A furnace door hangs on two brackets beside a sheet-metal cavity. This part carries both brackets and passes the door's weight to the body. Datum, in mm: x outward from the cavity wall's outer face, y back from the front frame's rear face, z up from the lower bracket's top.

- The lower bracket lies against the part at z 0, the upper one at z 250.8. Each takes two M4 screws at x 1.2, y 24 and 38, driven from below and from above.
- The door weighs about 3 kg; its centre is 210 sideways from the pins.
- The cavity wall spans z 27 to 224. Its front lip, on the frame, reaches x 9.2. So does the roof's lip, at z 222.7 to 224.3.
- Frame and cavity are thin stainless sheet, under 1 mm, and must not bend locally.
- Room: x up to 29.1, where a clip on the cabinet's side ends, and z up to 257.
- Make 200 a year.

Sheet under 1 mm can't take hinge screws directly. The door's moment is 3 x 9.81 x 0.21 = 6.2 N·m, which over 0.251 m pulls and pushes the brackets with 25 N each. I spread that along 244 of the frame and the cavity's full height.

The part is a channel of 1.52 stainless 304, laser cut, bent and welded in. With the front frame and the cavity wall it makes a closed box, which resists twist far better than an open angle.

- The front flange is 18 wide and ends 0.5 short of the cavity's lip, so it lies flat on the frame.
- The rear flange is 27.7 wide and reaches the cavity wall. A notch, 4 by 11 deep, lets the roof's lip through.
- Top and bottom are shelves 36 wide. They pass over and under the cavity, because the screws stand only 1.2 outside its wall.

Each shelf has two 5.4 holes for clinch nuts, as 1.52 sheet is too thin for a good M4 thread.

The model, in build123d:

```python
"""Hinge pillar. Boxes in the frame beside the cavity, and carries a hinge bracket on each shelf. Here x is the brief's y - 364.09, y is its z + 61.5, and z is 27.74 - its x, so z runs inward from the part's outer face"""

from collections import namedtuple
from build123d import *

PAIR = (-1, 1)
T_SKIN = 0.76
T_FRAME = 0.91
T_BRACKET = 1.52
T_PLATE = 3.04
Thread = namedtuple("Thread", "d pitch core root")
M3 = Thread(3, 0.5, 2.5, 2.2)
M4 = Thread(4, 0.7, 3.3, 2.9)
M5 = Thread(5, 0.8, 4.2, 3.7)
CLINCH_HOLE = 5.4
WASHER_T = {M3: 0.5, M4: 0.8, M5: 1}
DEPTH = 365
HEIGHT = 320
TUBE_X, TUBE_Z = 47, 187
CAVITY_W = 360
CAVITY_H = 196
CAVITY_FLANGE = 10
CAVITY_Y1 = DEPTH - T_FRAME
ROOF_Z = TUBE_Z + CAVITY_H / 2 + T_SKIN
HINGE_X = 254
SEAL_LAP = 9
CHOKE_W = 13
SEAL_H = CAVITY_H + 2 * SEAL_LAP
PAN_H = SEAL_H + 2 * CHOKE_W
THRUST_T = WASHER_T[M5]
HINGE_FLOAT = 0.8
LUG_T = 4.5
LUG_Z = [TUBE_Z + s * PAN_H / 2 for s in PAIR]
BRACKET_Z = (LUG_Z[0] - LUG_T - THRUST_T - T_PLATE, LUG_Z[1] + LUG_T + HINGE_FLOAT)
BRACKET_THROAT = 16
BRACKET_W = 18
BRACKET_X = HINGE_X - BRACKET_THROAT - BRACKET_W / 2
HINGE_SCREWS = [(BRACKET_X, y) for y in (326, 340)]  # 227.76 + the brief's x, 364.09 - its y
PILLAR_X, PILLAR_Y, PILLAR_FLANGE, PILLAR_SHELF, PILLAR_NOTCH = 255.5, 316, 18, 36, 4
PILLAR_Z = (BRACKET_Z[0] + T_PLATE, BRACKET_Z[1])
X, Y, Z = Vector(1, 0, 0), Vector(0, 1, 0), Vector(0, 0, 1)
CUT = Mode.SUBTRACT
BASE = (Align.CENTER, Align.CENTER, Align.MIN)


def at(x, y, z, up=Z, along=None):
    """A place whose z axis is up and whose x axis is along."""
    return Plane((x, y, z), x_dir=along or (Y if abs(up.X) > 0.9 else X), z_dir=up).location


def block(x0, x1, y0, y1, z0, z1, mode=Mode.ADD):
    with Locations(((x0 + x1) / 2, (y0 + y1) / 2, (z0 + z1) / 2)):
        Box(abs(x1 - x0), abs(y1 - y0), abs(z1 - z0), mode=mode)


def boss(d, length, *places, mode=Mode.ADD):
    with Locations(*(places or [(0, 0, 0)])):
        Cylinder(d / 2, length, align=BASE, mode=mode)


def drill(d, depth, *places):
    boss(d, depth, *places, mode=CUT)


def pad(w, h, r, length, *places, mode=Mode.ADD):
    """A rounded rectangle, extruded from each place."""
    with BuildSketch(*[Plane(Location(p)) for p in places or [(0, 0, 0)]]) as sketch:
        RectangleRounded(w, h, r)
    extrude(sketch.sketch, length, mode=mode)


def flange(start, end, inward, up, height, t):
    """A square bend of inside radius t and its leg. start and end lie on the outside corner; the sheet runs inward from there and the leg up."""
    start, end = Vector(start), Vector(end)
    plane = Plane(start, x_dir=inward, z_dir=inward.cross(up))
    with BuildSketch(plane) as section:
        with Locations((2 * t, 2 * t)):
            Circle(2 * t)
            Circle(t, mode=CUT)
        Rectangle(2 * t, 2 * t, align=Align.MIN, mode=Mode.INTERSECT)
        with Locations((0, 2 * t)):
            Rectangle(t, height - 2 * t, align=Align.MIN)
    extrude(section.sketch, (end - start).length, dir=(end - start).normalized())


def tray(x0, x1, y0, y1, t, west=0, east=0, south=0, north=0, relief=0.3):
    """A sheet on z = 0 with flanges of these outside heights, each ending a relief short of the corner."""
    a, b, c, d = x0 + 2 * t * bool(west), x1 - 2 * t * bool(east), y0 + 2 * t * bool(south), y1 - 2 * t * bool(north)
    block(a, b, c, d, 0, t)
    a, b, c, d = a + relief * bool(west), b - relief * bool(east), c + relief * bool(south), d - relief * bool(north)
    for height, start, end, inward in ((west, (x0, c), (x0, d), X), (east, (x1, c), (x1, d), -X), (south, (a, y0), (b, y0), Y), (north, (a, y1), (b, y1), -Y)):
        if height:
            flange(start, end, inward, Z, height, t)


t, wall = T_BRACKET, PILLAR_X - TUBE_X - CAVITY_W / 2 - T_SKIN
with BuildPart() as pillar:
    tray(-CAVITY_Y1, -PILLAR_Y, *PILLAR_Z, t, PILLAR_FLANGE, wall, PILLAR_SHELF, PILLAR_SHELF)
    pad(PILLAR_NOTCH, 2 * CAVITY_FLANGE + 2, 1, t, at(-PILLAR_Y, ROOF_Z - T_SKIN, wall, -X), mode=CUT)
    drill(CLINCH_HOLE, HEIGHT, *[at(-y, 0, PILLAR_X - x, Y) for x, y in HINGE_SCREWS])

result = pillar.part
```
